- Tells three slot sensors where a moving carriage is, by breaking their light beams; clean room, 600 a year.
- Datum: the carriage's side face, its middle along the travel, and its top, where a tooling plate lies. Nothing may stand above the top.
- The side face has two M5 threads 50 apart, 6.5 below the top; screw heads are 8.5 across.
- Sensor slots: 5 wide, centred 14.9 out from the side face, open from 15.7 to 24.7 below the top.
- A fixed deck lies 18 below the top and reaches 2 out from the side face.
- The end sensors stand 133 from mid-travel. They must trip at 101 and stay dark until the carriage stops, at 117 at most.

A thin blade on a stepped arm is a sheet part: 0.8 mm stainless 304, laser-cut and bent twice at 0.8 inside radius. It needs no paint that could flake.

The blade is 64 long, since 133 − 32 = 101. At 117 it still covers 85 to 149, so the beam stays broken right through a crash.

The fixing leg runs from the carriage's top down to the step, 14 below. That leaves 2 mm between the screw heads and the bend. The step passes 3.6 over the deck and 1.3 over the sensors. The blade then drops 7.9 into the slots and ends 1.1 above their floor. At 0.8 thick it has 2.1 mm on either side, enough for errors in the bends. The 5.5 holes allow 0.25 of shift, so the leg is held no higher than the carriage's top while it is screwed on.

The model, in build123d:

```python
"""Flag. The carriage's side face lies at x = -52 and looks toward -x; its top is at z = 78, its middle along the travel at y = 0."""

from dataclasses import dataclass
from build123d import *

PAD_X = 52
PAD_Z = 78
SHEET, BEND_R = 0.8, 0.8
G14 = 13.16
FLAG_L, FLAG_SCREW_Y, FLAG_SCREW_Z, FLAG_X, FLAG_STEP_Z, FLAG_TIP_Z = 64, 25, 71.5, -66.9, 64, 54.4
LEFT = (-1, 0, 0)
BOTH = (-1, 1)
PITCH = {3: 0.5, 4: 0.7, 5: 0.8, 6: 1, G14: 1.337}
CORE = {3: 2.5, 4: 3.3, 5: 4.2, 6: 5, G14: 11.8}
CLEAR = {3: 3.4, 4: 4.5, 5: 5.5, 6: 6.6}


@dataclass
class Holes:
    """Like holes in one face: their mouths, the face's outward normal, size and depth."""
    name: str
    at: list
    up: tuple
    d: float
    depth: float
    kind: str = "drill"  # or tap, ream
    blind: bool = False
    sink: float = 0
    counterbore: tuple = None

    @property
    def pilot(self):
        """Diameter and depth of the drill that goes first."""
        d, more = {"drill": (self.d, 0), "ream": (round(self.d - 0.2, 1), 1), "tap": (CORE.get(self.d), 2 * PITCH.get(self.d, 0))}[self.kind]
        return d, self.depth + more * self.blind

    def places(self, above=0):
        return [Plane(p, z_dir=self.up).offset(above).location for p in self.at]


def drill(*groups):
    for holes in groups:
        with Locations(*holes.places()):
            if holes.sink:
                CounterSinkHole(holes.d / 2, holes.sink / 2, holes.depth, 90)
            else:
                Hole(holes.d / 2, holes.depth)
            if holes.counterbore:
                Hole(holes.counterbore[0] / 2, holes.counterbore[1])
            if holes.blind:
                Hole(holes.pilot[0] / 2, holes.pilot[1])


def strip(points, radius, thickness):
    """The section of a bent strip, from its middle line."""
    with BuildSketch() as section:
        with BuildLine() as middle:
            FilletPolyline(*points, radius=radius)
        trace(middle.line, thickness)
    return section.sketch


FLAG_HOLES = Holes("flag screws", [(-PAD_X - SHEET, e * FLAG_SCREW_Y, FLAG_SCREW_Z) for e in BOTH], LEFT, CLEAR[5], SHEET)
FLAG_CORNER = 0.5

root = -PAD_X - SHEET / 2
with BuildPart() as flag:
    with BuildSketch(Plane.XZ):
        add(strip([(root, PAD_Z), (root, FLAG_STEP_Z), (FLAG_X, FLAG_STEP_Z), (FLAG_X, FLAG_TIP_Z)], BEND_R + SHEET / 2, SHEET))
    extrude(amount=FLAG_L / 2, both=True)
    across = flag.edges().filter_by(Axis.X).group_by(Axis.Z)
    fillet(across[0] + across[-1], FLAG_CORNER)
    drill(FLAG_HOLES)

result = flag.part
```
